A cleaning machine's roof lid swings up 60 degrees with a gas spring beside it. The gas spring must not become the end stop, so this part limits the lid's travel.

- It links two 8 mm pins, one on the lid and one on the frame. They are 189.8 mm apart with the lid shut and 278.1 mm at 60 degrees.
- The gas spring, on the same pins, is fully extended at 285 mm.
- Along the pins at most 2 mm is free for this part.
- With the lid shut, 115 mm is free behind the frame's pin, in line with the two.
- Load at the stop: about 1,360 N, from the spring and a 100 N push on the lid's front edge.
- It must not hinder the lid on its way.
- Indoors, damp; 300 a year.

The pins' distance grows by 88 mm as the lid opens. A flat strap with a round hole for the lid's pin and a long slot for the frame's follows that without a joint of its own.

The slot's outer end puts the pins 278.1 mm apart, so the lid stops at 60 degrees, 7 mm before the gas spring does. Its inner end leaves 6 mm to spare when the lid is shut. The slot is 8.4 mm wide, for an easy slide on the 8 mm pin.

Only 2 mm is free, so the strap is 1.5 mm steel, laser-cut and zinc-plated. It is 20 mm wide. Beside the slot two webs of 5.8 mm remain: 1,360 N over 17.4 mm² is 78 MPa, a third of yield. The end is rounded, with almost 10 mm of metal beyond the slot. With the lid shut it reaches 102 mm past the frame's pin.

CAD program (CadQuery, mm):

```python
"""Check strap."""

import math

import cadquery as cq

HINGE_X, HINGE_Z, LID_OPEN = -65, 1202, 60
STAY_FOOT = (-192, 1066)
STAY_TOP = (-6, 1104)
CHECK_T = 1.5


def stay_length(angle):
    """From eye to eye, with the lid raised by angle."""
    a = math.radians(angle)
    dx, dz = STAY_TOP[0] - HINGE_X, STAY_TOP[1] - HINGE_Z
    top = (
        HINGE_X + dx * math.cos(a) - dz * math.sin(a),
        HINGE_Z + dx * math.sin(a) + dz * math.cos(a),
    )
    return math.dist(top, STAY_FOOT)


shut, opened = stay_length(0), round(stay_length(LID_OPEN), 1)
result = (
    cq.Workplane("XY")
    .pushPoints([(opened / 2 + 2, 0)])
    .slot2D(opened + 4 + 20, 20)
    .pushPoints([(0, 0)])
    .circle(8.2 / 2)
    .pushPoints([((shut + opened) / 2 - 3, 0)])
    .slot2D(opened - shut + 6 + 8.4, 8.4)
    .extrude(CHECK_T)
)
```
